This is the rear lower part of a streamlined housing for a drone's flight electronics, on top of the wing. 60 a year; rain, sun, -25 to 55 °C.

Datum: the main spar's axis, level in cruise; s aft, h up, x to the side; mm.
- Stands on the wing's curved upper skin, on a pylon 96 wide that ends at s 236.
- Joins the housing's front part at s 110.
- A removable cover closes the top between there and s 342, on 2 mm foam pressed to 1.4. Six of its screws come here: x ±43 at s 120, h 36 and s 172, h 28; x ±47 at s 318, h 96.
- A 25 mm tail boom leaves through the pylon's rear at h 7, with soft foam round it, and must slide out aft.
- An electronics tray rests at h 56, with a screw at x 0, s 283.
- The pusher propeller turns behind s 540.

One piece has to offer a curved foot, a sealing rim, screw tabs and a smooth tail. Powder-printed PA12 gives all of that without tools, at 60 a year.

The outer skin is 1.2 mm. Round the pylon the wall is 5 mm, which gives room for the seal and for a half lap, 6 mm long, where the front part is bonded on. A 9 mm foot along each side bonds to the wing.

Behind the pylon the tail overhangs by some 200 mm. Two lengthwise keels and two cross frames stiffen it there, and behind the cover it closes to a full tip. A rim 3.5 mm wide follows the cover's edge and presses the foam; six tabs take self-cutting screws.

The boom's opening is 33 mm wide and open downward, so the part can be lowered over a boom's foam seal. A post carries the tray's rear screw. It starts at h 40.2, inside the 1.2 mm floor, whose inner face lies at h 40.8 under the post's middle and rises aft. A post from h 41.2 would be all but loose: it would stand 0.4 mm clear at its middle, and at most its rear edge would touch.

CAD program (build123d, mm):

```python
"""Housing base."""

from functools import cache
from math import cos, hypot, radians, sin, tan
from build123d import *

SIDES = (-1, 1)  # the aircraft's right and left
COVER_WALL = 1.2
COVER_GAP = 0.2
PILOT = 2.4
CHORD = 382
INCIDENCE = 13.5
WING_Y = -109
WING_Z = 556
SKIN = 0.3
NOSE_R, ARC_GAP = 10.5, 1
UPPER_ARCS = [(NOSE_R + SKIN, 58), (108, 12), (300, 14.5), (436, 20.5)]  # outer radius and turn, from the leading edge back
SPAR_U = 112
SPAR_V = 24
WING = Pos(0, WING_Y, WING_Z) * Rot(-INCIDENCE, 0, 0)
SPAR = (WING * Pos(0, SPAR_U, SPAR_V)).position
CRUISE_TILT = 10
CRUISE = Pos(SPAR) * Rot(-CRUISE_TILT, 0, 0)
TAIL_H = 7
TRAY_H = 56
TRAY_POSTS = [(-34, 73.5), (34, 73.5), (0, 283)]
HOUSING = [(-134, 30, 14, 80, 86, 92, 3, 3, 0), (-127, 42, 16, 73, 86, 99, 3, 2.8, 0), (-105, 54, 16, 63, 85, 109, 3, 2.6, 0), (-60, 67, 16, 51, 84, 121, 2.8, 2.5, 0), (0, 73, 16, 43, 84, 130, 2.8, 2.5, 0),
           (55, 75, 16, 40, 84, 138, 2.8, 2.5, 0), (150, 73, 16, 38, 84, 139, 2.8, 2.5, 0), (250, 65, 13, 38, 85, 133, 2.7, 2.4, 0), (335, 54, 9, 46, 87, 124, 2.6, 2.3, 0),
           (402, 39, 5, 61, 88, 111, 2.4, 2.2, 0), (433, 24, 3, 73, 88, 101, 2.2, 2.1, 0), (443, 11, 2, 82, 88, 94, 2, 2, 0)]
PYLON_FROM, PYLON_TO, PYLON_HALF, PYLON_R = -24, 236, 48, 30
HOOD = [(47, 160), (55, 84), (70, 74), (78, 36), (197, 17), (206, 58), (275, 58), (316, 74), (334, 106), (342, 160)]  # the grey cover's edge, s and h
HOUSING_SEAM, HOUSING_LAP, HOUSING_FOOT = 110, 6, 9  # two prints, lapped, each with a flange that is bonded to the wing
PYLON_WALL, HOUSING_FRAMES = 1.6, (255, 276)
RIM_DEEP = 5
RIM_WIDE = 3.5
HOOD_TAB = 7.5
HOOD_SCREWS = [(67, 63, 100), (43, 120, 36), (43, 172, 28), (47, 318, 96)]  # x where the cover meets the tab, s and h
PYLON_SLOT = 33
CAP_S = -20
CAP_W = 70
CAP_H0 = 129
GLUE_LINE = 0.15
SHELL_DRAFT = 3  # only for outlines that are given a seam; the housing's are not
SEAL_GAP = 1.4


def rounded(points, radius):
    """A polygon with its corners rounded; a point's third number is a radius of its own."""
    with BuildSketch() as shape:
        Polygon(*[p[:2] for p in points], align=None)
        for p in points:
            if (r := p[2] if len(p) > 2 else radius) > 0:
                fillet(shape.vertices().sort_by_distance((p[0], p[1], 0))[0], r)
    face = shape.faces()[0]
    return Sketch([face if face.normal_at().Z > 0 else -face])


def symmetric(points):
    """An outline from its half at +x."""
    return [*points, *[(-p[0], *p[1:]) for p in reversed(points)]]


def slab(x0, x1, y0, y1, z0, z1):
    return Solid.make_box(abs(x1 - x0), abs(y1 - y0), abs(z1 - z0), Plane((min(x0, x1), min(y0, y1), min(z0, z1))))


def rod(d, start, end):
    way = Vector(end) - Vector(start)
    return Solid.make_cylinder(d / 2, way.length, Plane(start, z_dir=way))


def outline(y, half, flat, z0, mid, z1, n_up, n_down, tuck, seam=None):
    """An outline across y: crown, bilges and a flat belly. n is 2 for an ellipse and 4 for a full section. With seam, only what lies beyond that x."""
    up, down = ((8 * 2 ** (-1 / n) - 4) / 3 for n in (n_up, n_down))
    drop = down * (mid - z0)
    draft, lean = (0 if seam is None else tan(radians(SHELL_DRAFT))), drop * tan(radians(tuck))
    turn = flat + down * (half - flat) - lean / 2
    crown = [(0, z1), (up * half, z1 - up * half * draft), (half, mid + up * (z1 - mid - half * draft)), (half, mid)]
    bilge = [(half, mid), (half - lean, mid - drop), (turn, z0 + (turn - flat) * draft), (flat, z0)]
    edges = [Edge.make_bezier(*[(side * x, y, z) for x, z in points]) for side in ((1, -1) if seam is None else (1,)) for points in (crown, bilge)]
    if seam is None:
        return Wire([*edges, Edge.make_line((flat, y, z0), (-flat, y, z0))])
    rest = [(flat, y, z0), (seam, y, z0 - (flat - seam) * draft), *[(seam, y, z1 - seam * draft)] * (seam < 0), (0, y, z1)]
    return Wire([*edges, *[Edge.make_line(a, b) for a, b in zip(rest, rest[1:])]])


def even(rows, count):
    """Rows at even steps, on curves that pass through the given ones and never overshoot them."""
    steps = [hypot(b[0] - a[0], max(abs(v - u) for u, v in zip(a[1:6], b[1:6]))) for a, b in zip(rows, rows[1:])]
    rates = [[(v - u) / h for u, v in zip(a, b)] for a, b, h in zip(rows, rows[1:], steps)]
    slopes = [rates[0], *([2 * p * q / (p + q) if p * q > 0 else 0 for p, q in zip(a, b)] for a, b in zip(rates, rates[1:])), rates[-1]]
    out = []
    for i in range(count):
        s, k = i * sum(steps) / (count - 1), 0
        while k < len(steps) - 1 and s > steps[k]:
            s, k = s - steps[k], k + 1
        t, h = s / steps[k], steps[k]
        out.append([(1 + 2 * t) * (1 - t) ** 2 * a + t * (1 - t) ** 2 * h * p + t * t * (3 - 2 * t) * b + t * t * (t - 1) * h * q for a, b, p, q in zip(rows[k], rows[k + 1], slopes[k], slopes[k + 1])])
    return out


def hull(rows, count, wall=0.0, seam=None):
    """A smooth solid along y through the rows; with a wall, the room inside it."""
    rows = even(rows, count)
    if wall:
        near = [(rows[max(k - 1, 0)], rows[min(k + 1, count - 1)]) for k in range(count)]
        inset = lambda a, b, i: wall * hypot(1, (b[i] - a[i]) / (b[0] - a[0]))
        rows = [[r[0], r[1] - inset(a, b, 1), r[2], r[3] + inset(a, b, 3), r[4], r[5] - inset(a, b, 5), *r[6:]] for r, (a, b) in zip(rows, near)]
        for k, j, way in ((0, 1, 1), (-1, -2, -1)):
            part = wall / abs(rows[j][0] - rows[k][0])
            rows[k] = [a + (b - a) * part for a, b in zip(rows[k], rows[j])]
    return Solid.make_loft([outline(*r, seam) for r in rows])


def upper_line(inset=0.0):
    """The wing's upper surface as arcs and flats: (start, middle or None, end) in u and v."""
    u, v, heading, out = inset - SKIN, NOSE_R, 90, []
    for k, (radius, turn) in enumerate(UPPER_ARCS):
        r = radius - inset
        cu, cv = u + r * sin(radians(heading)), v - r * cos(radians(heading))
        on = lambda a: (cu - r * sin(radians(a)), cv + r * cos(radians(a)))
        out.append(((u, v), on(heading - turn / 2), on(heading - turn)))
        (u, v), heading = on(heading - turn), heading - turn
        flat = ARC_GAP if k < len(UPPER_ARCS) - 1 else (v - (2 * SKIN - inset)) / sin(radians(-heading))
        out.append(((u, v), None, (u + flat * cos(radians(heading)), v + flat * sin(radians(heading)))))
        u, v = out[-1][2]
    return out


def chain(steps):
    for start, middle, end in steps:
        ThreePointArc(start, middle, end) if middle else Line(start, end)


def aerofoil(inset=0.0, to=CHORD - 1):
    """The wing's section as far back as u = to, for Plane.YZ."""
    top = upper_line(inset)
    (u0, v0), _, (u1, v1) = top[-1]
    with BuildSketch() as shape:
        with BuildLine():
            chain(top[:-1])
            Polyline((u0, v0), (to, v0 + (v1 - v0) * (to - u0) / (u1 - u0)), (to, inset), (NOSE_R, inset))
            RadiusArc((NOSE_R, inset), (inset, NOSE_R), NOSE_R - inset)
            Line((inset, NOSE_R), top[0][0])
        make_face()
    return shape.sketch


@cache
def wing_body():
    with BuildPart() as wing:
        extrude(Plane.YZ * aerofoil(), 100, both=True)
        add(slab(-100, 100, 20, CHORD - 2, -40, 0.2))
    return wing.part


def pylon_plan(inset):
    with BuildSketch(Plane((0, (PYLON_FROM + PYLON_TO) / 2, -35 - inset))) as plan:
        RectangleRounded(2 * (PYLON_HALF - inset), PYLON_TO - PYLON_FROM - 2 * inset, PYLON_R - inset)
    return plan.sketch


@cache
def housing_hull(wall=0.0):
    return hull(HOUSING, 22, wall)


@cache
def housing_body(wall=0.0, pylon_wall=0.0):
    """The whole housing: the pod, its pylon, and a plinth on the front part, which is cut away later."""
    with BuildPart() as body:
        add(housing_hull(wall))
        extrude(pylon_plan(pylon_wall), 105)
        for s, h, width, length, radius in ((CAP_S - 17, 93, 98, 166, 24), (CAP_S, CAP_H0 - wall, CAP_W + 6, CAP_W + 6, 10)):
            with BuildSketch(Plane((0, s, h))):
                RectangleRounded(width - 2 * wall, length - 4 * wall, radius - wall)
        loft(ruled=True)
        add(slab(-CAP_W / 2 - 0.5 - wall, CAP_W / 2 + 0.5 + wall, CAP_S - 20, CAP_S + CAP_W / 2 + 0.5 + wall, CAP_H0 - wall, 160), mode=Mode.SUBTRACT)
        for side in SIDES:  # a recess in each cheek
            add(slab(side * (63 - wall), side * 80, -52 - wall, -40 + wall, 70 - wall, 96 + wall), mode=Mode.SUBTRACT)
        add(slab(-38 - wall, 38 + wall, -140, -124 + wall, 82 - wall, 89 + wall), mode=Mode.SUBTRACT)  # the slot across the nose
    return body.part


@cache
def housing_shell():
    wing = CRUISE.inverse() * WING * wing_body()
    with BuildPart() as room:
        add(housing_body(COVER_WALL, PYLON_WALL))
        add(Pos(0, 0, PYLON_WALL) * wing - slab(HOUSING_FOOT - PYLON_HALF, PYLON_HALF - HOUSING_FOOT, -150, 300, -100, 100), mode=Mode.SUBTRACT)
    with BuildPart() as shell:
        add(housing_body())
        add([room.part, wing], mode=Mode.SUBTRACT)
    return shell.part


def across(points, grow=0.0):
    """A prism through the housing from side to side."""
    with BuildPart() as prism:
        with BuildSketch(Plane.YZ):
            add(rounded(points, 0))
            if grow:
                offset(amount=grow, kind=Kind.INTERSECTION)
        extrude(amount=120, both=True)
    return prism.part


@cache
def under_skin():
    """The pod and its pylon, as far out as the middle of their wall."""
    with BuildPart() as body:
        add(housing_hull(COVER_WALL / 2))
        extrude(pylon_plan(COVER_WALL / 2), 105)
    return body.part


@cache
def hood_band(outside, inside):
    """A rim inside the housing's wall, between two distances from the cover's edge."""
    with BuildPart() as band:
        add(under_skin())
        add(across(HOOD, outside), mode=Mode.INTERSECT)
        add([across(HOOD, inside), hull(HOUSING[3:10], 12, RIM_DEEP)], mode=Mode.SUBTRACT)
        extrude(pylon_plan(RIM_DEEP), 110, mode=Mode.SUBTRACT)
    return band.part


def tail_stiffeners():
    """A thicker wall round the pylon, and two keels and two frames inside the housing's overhang.."""
    with BuildPart() as ribs:
        extrude(pylon_plan(COVER_WALL / 2), TRAY_H + 33)
        extrude(pylon_plan(RIM_DEEP), TRAY_H + 40, mode=Mode.SUBTRACT)
        split(bisect_by=Plane.XZ.offset(2 * HOUSING_LAP - HOUSING_SEAM), keep=Keep.BOTTOM)
        add(CRUISE.inverse() * WING * wing_body(), mode=Mode.SUBTRACT)
        add([housing_hull(COVER_WALL / 2) & slab(side * 14, side * 17, PYLON_TO - 2, 345, 30, TRAY_H - 2) for side in SIDES])
        add([housing_hull(COVER_WALL / 2) & slab(-60, 60, s - 2, s + 2, 30, TRAY_H - 1) for s in HOUSING_FRAMES])
    return ribs.part


def hood_tabs():
    """A tab for each screw of the cover: ahead, up from the pylon's wall, and behind.."""
    front, *middle, rear = HOOD_SCREWS
    with BuildPart() as tabs:
        for side in SIDES:
            for (x, s, h), root, way in ((front, front[1] - 16, 1), (rear, rear[1] + 18, -1)):
                add([slab(side * (x - HOOD_TAB), side * (x - COVER_GAP), root, s + way * 4.5, h - 4.5, h + 4.5), slab(side * (x - HOOD_TAB), side * 80, root, root + way * 3.5, h - 4.5, h + 4.5) & under_skin()])
            for x, s, h in middle:
                add([slab(side * (x - HOOD_TAB), side * (x - COVER_GAP), s - 4.5, s + 4.5, h - 16, h + 4.5), slab(side * (x - HOOD_TAB), side * (PYLON_HALF - 1), s - 4.5, s + 4.5, h - 16, h - 10)])
        add([rod(PILOT, (-80, s, h), (80, s, h)) for _, s, h in HOOD_SCREWS], mode=Mode.SUBTRACT)
    return tabs.part


@cache
def open_housing():
    """The housing without its cover."""
    with BuildPart() as housing:
        add([housing_shell(), tail_stiffeners()])
        add(hood_band(SEAL_GAP / 2 + RIM_WIDE, 0))
        add(across(HOOD, SEAL_GAP / 2), mode=Mode.SUBTRACT)
        add(hood_tabs())
    return housing.part


def ahead_of_lap(gap=0.0):
    """Parts the housing's nose from its base, with a half lap in the pylon's wall."""
    x, s = PYLON_HALF - 2 - gap, HOUSING_SEAM + gap
    with BuildPart() as ahead:
        extrude(rounded(symmetric([(120, -150), (120, s), (x, s), (x, s - HOUSING_LAP)]), 0), 170, both=True)
    return ahead.part


with BuildPart() as base:
    add(open_housing())
    add(ahead_of_lap(GLUE_LINE), mode=Mode.SUBTRACT)
    add([rod(PYLON_SLOT, (0, PYLON_TO - 8, TAIL_H), (0, PYLON_TO + 8, TAIL_H)), slab(-PYLON_SLOT / 2, PYLON_SLOT / 2, PYLON_TO - 8, PYLON_TO + 8, TAIL_H, -40)], mode=Mode.SUBTRACT)
    x, s = TRAY_POSTS[2]
    add(rod(8, (x, s, 40.2), (x, s, TRAY_H)))  # rooted inside the floor, which rises aft
    add(rod(PILOT, (x, s, TRAY_H - 10), (x, s, TRAY_H)), mode=Mode.SUBTRACT)

result = base.part
```
